On top of a robot's outer arm, machine builders connect their tools. All fittings sit on one plate under a window in the arm's cover. Datum: elbow axis and centreline, measured along the plate, in mm.

- Window: x 76 to 223, half width 45 at the rear, 50 at x 141 and 31 at the front.
- Fittings: three M12 air fittings, one M12 socket, one M12 push button, one M16 lamp, one 15-pole D-sub socket with two M3 jack posts.
- The cover is screwed down from above with six M4 at (69, ±51), (141, ±56.5) and (230, ±35), over a thin gasket.
- Two legs carry the plate from below, with M4 screws at x 86 and 120, y ±52.
- An M5 earth screw is needed inside the cover.
- Hoses may pull with 100 N. Nuts for the cover's screws can't be reached once it is closed.
- IP54; 400 a year.

Since no nut can be held behind the closed cover, the plate itself must carry the threads. Five millimetres give an M4 seven turns. In 5052 aluminium that is light, and it resists damp without a coating. At the earth screw a serrated washer bites into the bare metal.

The outline is 174 mm long and up to 124 wide. It follows the window and reaches past it all round, which leaves a border for gasket and screws.

- The air fittings stand in a row across the front at x 183, 28 mm apart, so a spanner fits between them.
- Lamp and button lie at the rear, the two sockets between them and the air.
- Round holes are 0.3 mm larger than the threads; the D-sub opening is 11.3 × 28.1.
- The earth thread is at x 230, outside the window and so under the cover.

The laser cuts outline and openings. The M3, M4 and M5 threads are tapped in a jig.

The part in CadQuery (millimetres):

```python
"""User plate."""

import cadquery as cq

PAD_SCREWS = [(69, 51), (141, 56.5), (230, 35)]
USER_PLATE, USER_PLATE_T = [(63, 56), (141, 62), (237, 40)], 5
USER_AIR = [(183, -28), (183, 0), (183, 28)]
USER_LAMP, USER_SOCKET, USER_BUTTON, USER_DSUB = (107, -25), (145, -25), (108, 18), (145, 18)
USER_EARTH = (230, 0)
LEG_SCREWS_X = (86, 120)
LEG_TOP_Y = (46, 52)


def both_sides(points):
    """The points on the right, then their mirror images back along the left."""
    return [(x, -y) for x, y in points] + list(points)[::-1]


DSUB_BODY, DSUB_SCREWS = (10.7, 27.5), [(USER_DSUB[0], USER_DSUB[1] + y) for y in (-16.65, 16.65)]  # D-sub, shell size A
LEG_TOP_SCREWS = both_sides([(x, LEG_TOP_Y[1]) for x in LEG_SCREWS_X])
USER_FITTINGS, PANEL_PLAY = [*USER_AIR, USER_SOCKET, USER_BUTTON], 0.3

dsub_opening = (
    cq.Workplane("XY")
    .center(*USER_DSUB)
    .rect(*(size + 2 * PANEL_PLAY for size in DSUB_BODY))
    .extrude(USER_PLATE_T)
    .edges("|Z")
    .fillet(2)
)

result = (
    cq.Workplane("XY")
    .polyline(both_sides(USER_PLATE))
    .close()
    .extrude(USER_PLATE_T)
    .edges("|Z")
    .fillet(4)
    .cut(dsub_opening)
    .faces(">Z")
    .workplane(origin=(0, 0, USER_PLATE_T))
    .pushPoints([USER_LAMP])
    .hole(16 + PANEL_PLAY)
    .pushPoints(USER_FITTINGS)
    .hole(12 + PANEL_PLAY)
    # hood and leg screws
    .pushPoints(both_sides(PAD_SCREWS) + LEG_TOP_SCREWS)
    .hole(4)
    # jack posts
    .pushPoints(DSUB_SCREWS)
    .hole(3)
    # earth screw
    .pushPoints([USER_EARTH])
    .hole(5)
)
```
